The wet surface of a bathroom vanity must hold a basin of at least 330 x 260 mm and keep splashes off the walls behind and to the left. It covers a cabinet 600 x 580 with walls 15 thick. In each inside corner a triangular block with 40 mm legs, 285 and 275 from the centre, rises 20 above the rim to locate and carry it. A faucet with a foot of 145 x 45 bolts through on two G1/2 shanks, 100 apart and 220 behind the centre, with 39 mm washers below. A 32 mm waste with a G1 1/4 thread, a 63 mm flange and 62 mm gaskets clamps at the basin's lowest point, on the centre. Someone may lean on it with 1000 N; it should weigh under 12 kg, and 10,000 are made a year.

One piece leaves no seam round the basin. At this volume a two-part press mould pays, so it is hot-pressed melamine, polished. The pull is vertical: upright outside faces have 1 degree of draft, and nothing is undercut.

The underside is hollow, with a 10 mm deck, a 9 mm bowl and a 13 mm skirt 34 deep. Solid, it would weigh about 16 kg instead of 8. Four pads, 16 across at the foot, bear on the blocks. If one took all 1000 N, it would see 5.0 MPa.

The bowl is 370 x 300 and 150 deep. The upstands are 32 high, and a cored hole keeps the corner where they meet from being a thick lump. The lower edge is rounded at 5 mm, which leaves an 8 mm land on the rim and a groove for sealant.

The waste's flange sits in a recess 65 wide and 4 deep. The 45 mm drain hole and the two 28 mm shank holes are drilled after pressing.

The model, in FreeCAD:

```python
"""Countertop."""

from math import cos, radians, sin, tan

import FreeCAD as App
import Part
from FreeCAD import Vector

WIDTH = 600
DEPTH = 580
HEIGHT = 865
BOARD = 15
INSIDE_W, INSIDE_D = WIDTH - 2 * BOARD, DEPTH - 2 * BOARD
SLAB, UPSTAND_H, UPSTAND_T = 34, 32, 14
DRAFT = 1  # on all upright faces
NOSE_R, COVING_R, EDGE_R = 12, 10, 5
DECK_T, BOWL_T, SKIRT_T, SKIRT_R, UNDER_R = 10, 9, 13, 8, 3  # hollow underside
PAD_D, PAD_H, PAD_IN = 18, 4, 13  # pads that bear on the corner blocks
CORNER_CORE_D, CORNER_CORE_AT, CORNER_CORE_H = 8, 10.5, 54  # cores out the corner of the upstands
BOWL_A, BOWL_B, RIM_R = 185, 150, 12
BOWL_DEPTH, STUB_D, STUB_L = 150, 76, 15
DRAIN_SEAT_D, DRAIN_SEAT, DRAIN_HOLE, DECK_HOLE = 65, 4, 45, 28  # for a 32 mm waste and G1/2 shanks
DECK_Z = HEIGHT + SLAB
FAUCET_Y = 220
SPREAD = 100
DRAIN_Z, STUB_Z = DECK_Z - BOWL_DEPTH - DRAIN_SEAT, DECK_Z - BOWL_DEPTH - STUB_L


def sharp_edges(part):
    """The edges at which two faces meet at an angle."""
    faces = part.Faces

    def turn(edge):
        middle = edge.valueAt((edge.FirstParameter + edge.LastParameter) / 2)
        a, b = (
            face.normalAt(*face.Surface.parameter(middle))
            for face in faces
            if any(edge.isSame(other) for other in face.Edges)
        )
        return a.getAngle(b)

    return [edge for edge in part.Edges if not edge.Degenerated and turn(edge) > radians(20)]


def nearest_edges(part, point, count):
    """The edges that pass closest to a point."""
    vertex = Part.Vertex(point)
    edges = [edge for edge in part.Edges if not edge.Degenerated]
    return sorted(edges, key=lambda edge: edge.distToShape(vertex)[0])[:count]


def rectangle(width, depth, z):
    """A level rectangle about the Z axis."""
    x, y = width / 2, depth / 2
    return Part.makePolygon(
        [Vector(-x, -y, z), Vector(x, -y, z), Vector(x, y, z), Vector(-x, y, z), Vector(-x, -y, z)]
    )


def rounded_rectangle(width, depth, radius, z):
    """A level rectangle about the Z axis, with round corners."""
    x, y = width / 2 - radius, depth / 2 - radius
    arcs = [
        Part.makeCircle(radius, Vector(cx, cy, z), Vector(0, 0, 1), start, start + 90)
        for cx, cy, start in ((x, y, 0), (-x, y, 90), (-x, -y, 180), (x, -y, 270))
    ]
    edges = []
    for arc, following in zip(arcs, arcs[1:] + arcs[:1]):
        edges.append(arc)
        edges.append(
            Part.makeLine(
                arc.valueAt(arc.LastParameter), following.valueAt(following.FirstParameter)
            )
        )
    return Part.Wire(edges)


def ellipse(a, b, z):
    """A level ellipse about the bowl's axis."""
    return Part.Wire(Part.Ellipse(Vector(0, 0, z), a, b).toShape())


def bowl(wall):
    """The bowl under its upright band, from an ellipse to the round drain seat; with a wall, its outside."""
    first, last, foot = radians(4), radians(80), DRAIN_SEAT_D / 2 + 1
    sections = []
    for k in range(7):
        turn = first + (last - first) * k / 6
        wide = (cos(turn) - cos(last)) / (cos(first) - cos(last))
        deep = (sin(turn) - sin(first)) / (sin(last) - sin(first))
        sections.append(
            ellipse(
                foot + wide * (BOWL_A + wall - foot),
                foot + wide * (BOWL_B + wall - foot),
                -deep * (BOWL_DEPTH - SLAB + wall),
            )
        )
    return Part.makeLoft(sections, True, False, False, 8)


def bowl_band(wall, height):
    """The bowl's upright band, with twice the usual draft."""
    return Part.makeLoft(
        [
            ellipse(*(half + wall + z * tan(radians(2 * DRAFT)) for half in (BOWL_A, BOWL_B)), z)
            for z in (0, height)
        ],
        True,
    )


def make_countertop_casting():
    x, y = WIDTH / 2, DEPTH / 2
    inset = (SLAB + UPSTAND_H) * tan(radians(DRAFT))
    top = Part.makeWedge(
        -x, 0, -y, -y + inset, -x + inset,
        x, SLAB + UPSTAND_H, y, y - inset, x - inset,
    )
    top.rotate(Vector(0, 0, 0), Vector(1, 0, 0), 90)

    # deck, between the upstands at the back and the left
    flare = 2 * (SLAB + UPSTAND_H) * tan(radians(DRAFT))
    deck = Part.makeLoft(
        [
            rectangle(WIDTH, DEPTH, SLAB),
            rectangle(WIDTH + flare, DEPTH + flare, SLAB + SLAB + UPSTAND_H),
        ],
        True,
    )
    deck.translate(Vector(UPSTAND_T + 1, -UPSTAND_T - 1, 0))
    top = top.cut(deck)

    corner = Vector(WIDTH / 2, -DEPTH / 2, SLAB)
    top = top.makeFillet(NOSE_R, nearest_edges(top, corner, 3))  # front and right edge
    inner_corner = Vector(UPSTAND_T - WIDTH / 2, DEPTH / 2 - UPSTAND_T, SLAB + UPSTAND_H / 2)
    top = top.makeFillet(COVING_R, nearest_edges(top, inner_corner, 1))
    top = top.makeFillet(
        EDGE_R,
        [
            edge
            for edge in sharp_edges(top)
            if any(not 1 < end.Z < SLAB + 1 for end in edge.Vertexes)
        ],
    )
    top = top.makeFillet(COVING_R, sharp_edges(top))  # along the foot of the upstands

    # hollow underside
    skirt_w, skirt_d = WIDTH - 2 * SKIRT_T, DEPTH - 2 * SKIRT_T
    inset = (SLAB - DECK_T) * tan(radians(2 * DRAFT))
    skirt = Part.makeLoft(
        [
            rounded_rectangle(skirt_w, skirt_d, SKIRT_R, 0),
            rounded_rectangle(
                skirt_w - 2 * inset, skirt_d - 2 * inset, SKIRT_R - inset, SLAB - DECK_T
            ),
        ],
        True,
        True,
    )
    top = top.cut(skirt)
    top = top.fuse(bowl_band(BOWL_T, SLAB - DECK_T / 2)).fuse(bowl(BOWL_T))
    underside = min(
        (face for face in top.Faces if isinstance(face.Surface, Part.Plane)),
        key=lambda face: (face.CenterOfMass - Vector(0, 0, SLAB - DECK_T)).Length,
    )
    top = top.makeFillet(UNDER_R, underside.Edges)

    pad_x, pad_y = INSIDE_W / 2 - PAD_IN, INSIDE_D / 2 - PAD_IN
    pads = [
        Part.makeCone(PAD_D / 2 - 1, PAD_D / 2, PAD_H, Vector(x, y, SLAB - DECK_T - PAD_H))
        for x in (-pad_x, pad_x)
        for y in (-pad_y, pad_y)
    ]
    top = top.fuse(pads)

    corner_core = Part.makeCone(
        CORNER_CORE_D / 2,
        CORNER_CORE_D / 2 - 1,
        CORNER_CORE_H,
        Vector(CORNER_CORE_AT - WIDTH / 2, DEPTH / 2 - CORNER_CORE_AT, 0),
    )
    top = top.cut(corner_core)

    # outlet stub
    stub = Part.makeCone(
        STUB_D / 2,
        STUB_D / 2 + STUB_L * tan(radians(5 * DRAFT)),
        STUB_L,
        Vector(0, 0, STUB_Z - HEIGHT),
    )
    top = top.fuse(stub)

    top = top.cut(bowl_band(0, SLAB + 1)).cut(bowl(0))
    top = top.makeFillet(RIM_R, nearest_edges(top, Vector(0, BOWL_B, SLAB), 1))

    drain_seat = Part.makeCone(
        DRAIN_SEAT_D / 2,
        DRAIN_SEAT_D / 2 + DRAIN_SEAT * tan(radians(5 * DRAFT)),
        DRAIN_SEAT,
        Vector(0, 0, DRAIN_Z - HEIGHT),
    )
    return top.cut(drain_seat)


drain_hole = Part.makeCylinder(DRAIN_HOLE / 2, STUB_L, Vector(0, 0, DRAIN_Z - HEIGHT - STUB_L))
deck_holes = [
    Part.makeCylinder(DECK_HOLE / 2, DECK_T, Vector(x, FAUCET_Y, SLAB - DECK_T))
    for x in (-SPREAD / 2, SPREAD / 2)
]

result = make_countertop_casting().cut(drain_hole).cut(deck_holes).removeSplitter()
Part.show(result)
```
